A cable duct in a conveyor cell needs its top closed. The duct is an open steel channel 88 mm wide over its walls and 910 mm long. Datum: the middle of its near end, level with the wall tops. Each end piece offers two M4 nuts just below that level, 25 mm either side of the middle, 14 mm and 896 mm along. A 2 mm cover is screwed flat against each end of the duct and rises 2 mm above the wall tops, so the closure drops in between two faces 910 mm apart.

Two 6 mm air hoses drop into the duct on the centre line at 760 mm. They pass through a rubber grommet made for a 50 mm hole in 2 mm sheet. Apart from its own weight, the closure carries nothing. It comes off when hoses are changed, and it sits in board dust indoors.

The channel's walls support a cover along its whole length, so a flat sheet will do and no edge needs bending. It is laser-cut to 88 x 909 mm, flush with the duct's sides, with 2 mm corner radii. At the duct's full 910 mm it would have no gap between the two end covers, and a sheet cut slightly long wouldn't drop in. So it stops 0.5 mm short of each cover, which puts the screw holes 13.5 mm from the sheet's ends.

The grommet sets the thickness at 2 mm. In 5052 aluminium the sheet weighs 78,000 mm² × 2 mm × 2.7 g/cm³ = 0.42 kg, easy to lift off with one hand, and it needs anodising rather than paint.

Four 4.5 mm holes match the M4 nuts at the ends. The 50 mm hole at 760 mm takes the grommet, which keeps the hoses off the cut edge.

The part in FreeCAD (millimetres):

```python
"""Duct lid. z = 0 is the underside of the duct's floor, 70 below the wall tops on which the lid lies."""

import FreeCAD as App
import Part
from FreeCAD import Vector

SHEET = 2
DUCT_YS = (650, 1560)
DUCT_WIDTH = 88
DUCT_HEIGHT = 70
CLEARANCE = {2: 2.4, 3: 3.4, 4: 4.5, 5: 5.5, 6: 6.6, 8: 9, 10: 11}
DOWN = Vector(0, 0, -1)


def holes(shape, spots, d, depth):
    return shape.cut([Part.makeCylinder(d / 2, depth, p, DOWN) for p in spots])


def clearance_holes(shape, spots, screw, depth):
    return holes(shape, spots, CLEARANCE[screw], depth)


def slab(xs, ys, z, t, radius):
    """A rectangle with round corners, t thick upwards from z."""
    box = Part.makeBox(xs[1] - xs[0], ys[1] - ys[0], t, Vector(xs[0], ys[0], z))
    corners = [e for e in box.Edges if abs(e.CenterOfMass.z - (z + t / 2)) < 1e-6]
    return box.makeFillet(radius, corners)


DUCT_END_SPOTS = [(u * 25, 14) for u in (-1, 1)]
DUCT_LENGTH = DUCT_YS[1] - DUCT_YS[0]
DUCT_SCREWS = [Vector(x, y, DUCT_HEIGHT + SHEET) for x, inset in DUCT_END_SPOTS for y in (inset, DUCT_LENGTH - inset)]
DUCT_INLET = Vector(0, 760, DUCT_HEIGHT + SHEET)
LID_GAP = 0.5  # to the cover at each end, so that the lid drops in between them

lid = slab((-DUCT_WIDTH / 2, DUCT_WIDTH / 2), (LID_GAP, DUCT_LENGTH - LID_GAP), DUCT_HEIGHT, SHEET, 2)
lid = clearance_holes(lid, DUCT_SCREWS, 4, SHEET)
lid = holes(lid, [DUCT_INLET], 50, SHEET)

result = lid
Part.show(result)
```
